A hose spigot must turn freely in the neck of a pool cleaner, under water and with no grease. Design what runs between them. The neck, in ASA, has a recess 50.2 mm across and 1.8 mm deep, whose floor is the datum. Below it a bore of 43.2 mm narrows to 42.8 mm at 18 mm down, where the neck ends and a thrust washer runs. The spigot, also ASA, has a journal of 38.6 mm that narrows to 38.2 mm over its length of 23 mm, under a flange of 47 mm, whose underside rises 0.12 mm from the journal to the rim. Suction can press that flange toward the neck with up to 117 N; hose pull goes through the washer, not here. Turning is slow and endless, in chlorinated water with fine grit, and the owner should be able to lift the part out. Yearly need: 30,000.

ASA on ASA would scuff, so a separate bush in acetal goes between, which runs on wet plastic without grease. It is injection moulded in one piece: a sleeve for the side load and a flange for the suction.

The flange is 50 mm across and 2 mm thick. As the underside of the spigot's flange rises outward, it bears at first only on the edge round the bore, and has to wear in. After 0.03 mm of wear it bears on about 135 mm2, so 117 N is 0.9 MPa; after 0.1 mm it bears on the full 480 mm2, at 0.24 MPa. The sleeve's wall is 2 mm. It fits the neck with 0.1 mm of radial clearance, loose enough to lift out, and the journal with 0.17 to 0.21 mm, close enough to limit leakage. Bore and outside taper as the neighbours do, so the draft costs no fit. The sleeve ends 0.3 mm short of the neck's end and keeps off the washer.

The flange has only 0.1 mm round it in the recess, and a gate mark on its rim would bind. The gate therefore sits on a flat, 0.5 mm deep.

CAD program (FreeCAD, mm):

```python
"""Swivel bearing. Flanged bush; its flange lies in the housing's recess at z = 0 and takes the suction."""

import math
import FreeCAD as App
import Part
from FreeCAD import Vector


def tan(degrees):
    return math.tan(math.radians(degrees))


CORE_DRAFT = 0.6
NECK_TOP = 103
HOUSING_BOTTOM = 85
HOUSING_BORE_R = 21.6
BEARING_FLANGE_R = 25
BEARING_FLANGE = 2
BEARING_BORE_R = 19.5
BEARING_PLAY = 0.1
GATE_FLAT = 0.5  # on the bearing's flange
SWIVEL_TAPER = (NECK_TOP - HOUSING_BOTTOM) * tan(CORE_DRAFT)


seat, length = HOUSING_BORE_R - BEARING_PLAY, NECK_TOP - HOUSING_BOTTOM - 0.3
points = [
    Vector(BEARING_BORE_R - SWIVEL_TAPER, 0, -length),
    Vector(seat - SWIVEL_TAPER - 0.4, 0, -length),
    Vector(seat - SWIVEL_TAPER, 0, 1 - length),
    Vector(seat, 0, 0),
    Vector(BEARING_FLANGE_R, 0, 0),
    Vector(BEARING_FLANGE_R, 0, BEARING_FLANGE),
    Vector(BEARING_BORE_R + 0.5, 0, BEARING_FLANGE),
    Vector(BEARING_BORE_R, 0, BEARING_FLANGE - 0.5),
]
profile = Part.Face(Part.makePolygon(points + points[:1]))
bearing = profile.revolve(Vector(0, 0, 0), Vector(0, 0, 1), 360)

# A flat on the flange's rim keeps the gate's vestige clear of the recess
bearing = bearing.cut(Part.makeBox(
    GATE_FLAT + 1, 2 * BEARING_FLANGE_R, BEARING_FLANGE + 2,
    Vector(BEARING_FLANGE_R - GATE_FLAT, -BEARING_FLANGE_R, -1)))

result = bearing
Part.show(result)
```
